- Latches a valve lever to a notched plate, and frees it when squeezed towards the lever's grip.
- Datum: pivot pin, 5.97 mm, between cheeks 17.4 mm apart. "Inboard" is towards the valve stem.
- Plate: underside 18.5 mm below, 2.5 mm thick, edge 30 mm inboard; notches 5 mm wide, roots 35 mm inboard.
- End stops hang from the plate 22 to 24.5 mm inboard, 5 mm off the lever's centreline.
- Valve body: keep within 35 mm inboard.
- Spring: 13.4 mm inside diameter, lower end 39 mm outboard and 18 mm below; 48 N at rest, 7.4 N/mm.
- Grip: 81 to 177 mm outboard, underside 1.5 mm above. The lever stops the squeeze at 14.5°.
- Stops under the lever's two side walls, which are at least 17 mm apart there: 10.1 mm below, 52.5 to 65.5 mm outboard. They meet the tail, or a padlock's shackle before it.
- Squeeze at most 50 N at mid-grip.
- Takes a 6 mm padlock shackle.
- 970 N sideways at the notch in misuse.
- Outdoors; 4,000 a year.

The tooth is 4.4 mm wide and rises 6.5 mm above a lip that rests under the plate. A squeeze of 11.7° frees it, and at 14.5° it is 1.6 mm clear. The nose is 10 mm wide, so its sides meet the end stops on the lever's centreline.

The tail slopes down 15°, so the full squeeze brings it almost parallel to the grip. There the spring's 125 N at 42 mm asks for 41 N at 129 mm.

Ductile iron, sand cast on its side, forms tail, rib, lug and eye together. Nose, tooth and lug carry 1.5 mm of stock and are milled. Sideways load bends the nose to less than 60 MPa. The lug is 17 mm wide with a 6.2 mm hole, to turn freely after painting. A spigot of 11 mm centres the spring, and the 7 mm eye takes the shackle.

The part in CadQuery (millimetres):

```python
"""Trigger."""

from math import cos, radians, sin, tan
import cadquery as cq

draft_angle = 1.2
top_z = 137
hub_z = top_z + 3.5  # where the lever sits on the stem's shoulders
pivot_z = 15
tail_angle, tail_drop, tail_t, tail_l = 15, 9.5, 6.5, 169
trigger_w, tail_w = 24, 17
lug_w, lug_r, lug_hole, lug_floor = 17, 7.5, 6.2, -11
rib_w, rib_r, rib_angle = 15, 6.5, 35
nose_w, nose_x, nose_z, nose_end, shoulder_x, heel_z = 10, -34.5, -22, -20.5, -28, -5
tooth_w, tooth_z, tooth_r = 4.4, -12, 2  # so tall that it still fills its notch when a padlock stops the trigger
fit_stock, runout_d = 1.5, 10  # stock on nose and lug; the cutter that runs out beside the nose
lip_z = top_z - hub_z - pivot_z
eye_at, eye_r, eye_hole, eye_w = (54, -19.7), 5.6, 7, 4.5
spring_x = 39
spring_z = -18
spring_d = 17
peg_d, peg_h = 11, 5


def rounded(*corners):
    """An outline through corners (u, v) or (u, v, radius)."""
    points = [c[:2] for c in corners]
    outline = cq.Sketch().polygon([*points, points[0]])
    for u, v, radius in (c for c in corners if len(c) == 3):
        outline = outline.vertices(cq.selectors.NearestToPointSelector((u, v, 0))).fillet(radius).reset()
    return outline


def both_sides(half):
    """Corners (u, v, ...) followed by their mirror images in v."""
    return [*half, *((u, -v, *rest) for u, v, *rest in reversed(half))]


def on_tail(along, below):
    """A point (x, z) along the trigger's tail and below the line through the pivot."""
    a = radians(tail_angle)
    return along * cos(a) - below * sin(a), -along * sin(a) - below * cos(a)


def trigger_casting():
    crown, front = -tail_drop / cos(radians(tail_angle)), nose_x - fit_stock
    trigger = (
        cq.Workplane("XZ")
        .placeSketch(rounded(
            (front, nose_z, 1), (nose_x + 7.5, nose_z, 4), (*on_tail(-8, tail_drop + tail_t), 14),
            (*on_tail(tail_l, tail_drop + tail_t), 1.5), (*on_tail(tail_l, tail_drop), 1.5),
            (0, crown, 10), (front, crown, 1)))
        .extrude(trigger_w / 2 + 0.5, both=True, taper=draft_angle)
    )

    # rib from the heel to the spring seat
    apex, spread, heel_x = rib_r / sin(radians(rib_angle)), tan(radians(rib_angle)), shoulder_x - fit_stock
    rib = (
        cq.Workplane("XZ")
        .placeSketch(rounded(
            (heel_x, -12), (0, -12), (spring_x - 9, -21), (spring_x - 11, -11, 2),
            ((apex + 5) * spread, -5, 10), (0, apex, rib_r),
            ((heel_z - apex) * spread, heel_z, 5), (heel_x, heel_z, 1)))
        .extrude(rib_w / 2, both=True, taper=draft_angle)
    )

    # pivot lug
    lug = (
        cq.Workplane("XZ")
        .moveTo(-lug_r, lug_floor - 2)
        .lineTo(lug_r, lug_floor - 2)
        .lineTo(lug_r, 0)
        .threePointArc((0, lug_r), (-lug_r, 0))
        .close()
        .extrude(lug_w / 2 + fit_stock, both=True, taper=draft_angle)
    )

    side = nose_w / 2 + fit_stock
    plan = (
        cq.Workplane("XY", origin=(0, 0, 2 * lug_r))
        .placeSketch(rounded(*both_sides([
            (front - 5, side), (nose_end + 2, side, 6), (-10, trigger_w / 2, 8),
            (spring_x, trigger_w / 2, 100), (tail_l, tail_w / 2)])))
        .extrude(-tail_l)
    )
    trigger = trigger.union(rib).union(lug).intersect(plan)
    trigger = (
        trigger.edges("not |Z")
        .filter(lambda e: e.Center().x > spring_x and abs(e.Center().y) > tail_w / 2)
        .fillet(0.8)
    )

    # eye for a padlock with a shackle of 5 to 6.5 mm
    eye = (
        cq.Workplane("XZ")
        .center(*eye_at)
        .moveTo(0, -eye_r)
        .lineTo(-spring_d / 2, -eye_r)
        .lineTo(-spring_d / 2, 0)
        .lineTo(-eye_r, 0)
        .threePointArc((eye_r * cos(radians(45)), eye_r * sin(radians(45))), (0, -eye_r))
        .close()
        .extrude(eye_w / 2, both=True, taper=draft_angle)
    )

    # spring seat
    seat = (
        cq.Workplane("XZ", origin=(spring_x, 0, spring_z))
        .placeSketch(rounded(
            (0, -6.5), (spring_d / 2 + 1, -6.5), (spring_d / 2 + 1, 0, 1),
            (peg_d / 2, 0, 1.2), (peg_d / 2 - 0.5, peg_h, 1.5), (0, peg_h)))
        .revolve(360, (0, 0, 0), (0, 1, 0))
    )
    return trigger.union(eye).union(seat)


def make_trigger():
    front_stock = (
        cq.Workplane("XY")
        .box(10, 2 * trigger_w, 100, centered=(False, True, True))
        .translate((nose_x - 10, 0, 0))
    )
    # sides of the nose, which meet the stops
    nose_sides = (
        cq.Workplane("XY", origin=(nose_end + runout_d / 2 - 2 * runout_d, 0, 0))
        .rarray(1, nose_w + runout_d, 1, 2)
        .slot2D(4 * runout_d, runout_d)
        .extrude(nose_z - 2)
    )
    # top of the tooth
    tooth_top = (
        cq.Workplane("XY")
        .box(10, trigger_w, -tooth_z, centered=(False, True, False))
        .translate((shoulder_x - 10, 0, tooth_z))
    )
    # its flanks, and the lip that rests under the plate
    flanks = (
        cq.Workplane("XY", origin=(shoulder_x - 12 / 2, 0, lip_z))
        .rarray(1, tooth_w + nose_w, 1, 2)
        .rect(12, nose_w)
        .extrude(-lip_z)
        .edges("|Z")
        .fillet(tooth_r)
    )
    # faces of the lug
    lug_faces = (
        cq.Workplane("XY", origin=(0, 0, lug_floor))
        .rarray(1, lug_w + runout_d, 1, 2)
        .rect(6 * lug_r, runout_d)
        .extrude(3 * lug_r)
    )
    holes = (
        cq.Workplane("XZ")
        .circle(lug_hole / 2)
        .moveTo(*eye_at)
        .circle(eye_hole / 2)
        .extrude(trigger_w, both=True)
    )
    return (
        trigger_casting()
        .cut(front_stock)
        .cut(nose_sides)
        .cut(tooth_top)
        .cut(flanks)
        .cut(lug_faces)
        .cut(holes)
    )


result = make_trigger()
```
